Riders step over the long edges of our cart's floor all day, and those edges need a cover that looks tidy and saves shins. One per side, 100 a year, and one piece must fit both sides.

Measure from the floor's front outer corner. The floor is 4 mm sheet on a 40 mm square steel tube, their outer faces flush. The doorway runs back 2,006 mm, where the rear fender begins, and the floor ends at 2,090. A 2 mm rubber mat lies on the floor up to 34 mm from the edge; no lip should stand above it. Floor and tube are drilled for 4.8 mm tapping screws 20 mm in from the edge, at 55, 515, 1,515 and 1,975.

Expect shoes, rain and a 90 kg rider on the edge.

Everything here asks for a plain angle, so I saw one from stock 6063-T6, 35 × 50 × 2. It needs no paint to live outdoors.

- The 35 mm leg lies on the floor. Its 2 mm wall is level with the mat, and its edge stops 1 mm short of it, so there is no lip to trip on. But the four screw heads stand above the mat by 4 mm, enough to catch a shoe in the doorway. The holes are drawn plain and must be countersunk from above, at 90° to 9 mm across, for countersunk 4.8 mm tapping screws. That goes 1.75 mm deep into the 2 mm wall and leaves the heads only about 0.7 mm proud.
- The 50 mm leg hangs down outside. Floor, tube and top leg add up to 46 mm, so it also covers the tube's lower corner by 4 mm.

The rider's weight goes straight through the leg into floor and tube, so 2 mm is thick enough.

At 2,030 mm long it ends 24 mm behind the start of the fender, so the cut is out of the riders' way. The four 5.5 mm holes are then symmetrical about its middle, and the same piece turns round for the other side. The sawn ends have their edges broken by 0.3 mm and brushed.

The part in CadQuery (millimetres):

```python
"""Sill trim, drawn upside down: x runs along it from the middle of its length, y inward from its outer face and z down from its top face."""

import cadquery as cq

EDGE_BREAK = 0.3  # on the edges of the sawn ends
FLOOR_FRONT = 420
TRIM_END, TRIM, TRIM_HOLES = 2450, (35, 50, 2), (-960, -500, 500, 960)


def break_ends(part):
    """Breaks the edges of a sawn length's square ends."""
    return part.faces("|X").edges().chamfer(EDGE_BREAK)


w, h, t = TRIM
part = (
    cq.Workplane("YZ")
    .polyline([(0, 0), (w, 0), (w, t), (t, t), (t, h), (0, h)])
    .close()
    .extrude((TRIM_END - FLOOR_FRONT) / 2, both=True)
)
part = break_ends(part)
holes = cq.Workplane("XY").pushPoints([(x, 20 + t) for x in TRIM_HOLES]).circle(5.5 / 2).extrude(t)

result = part.cut(holes)
```
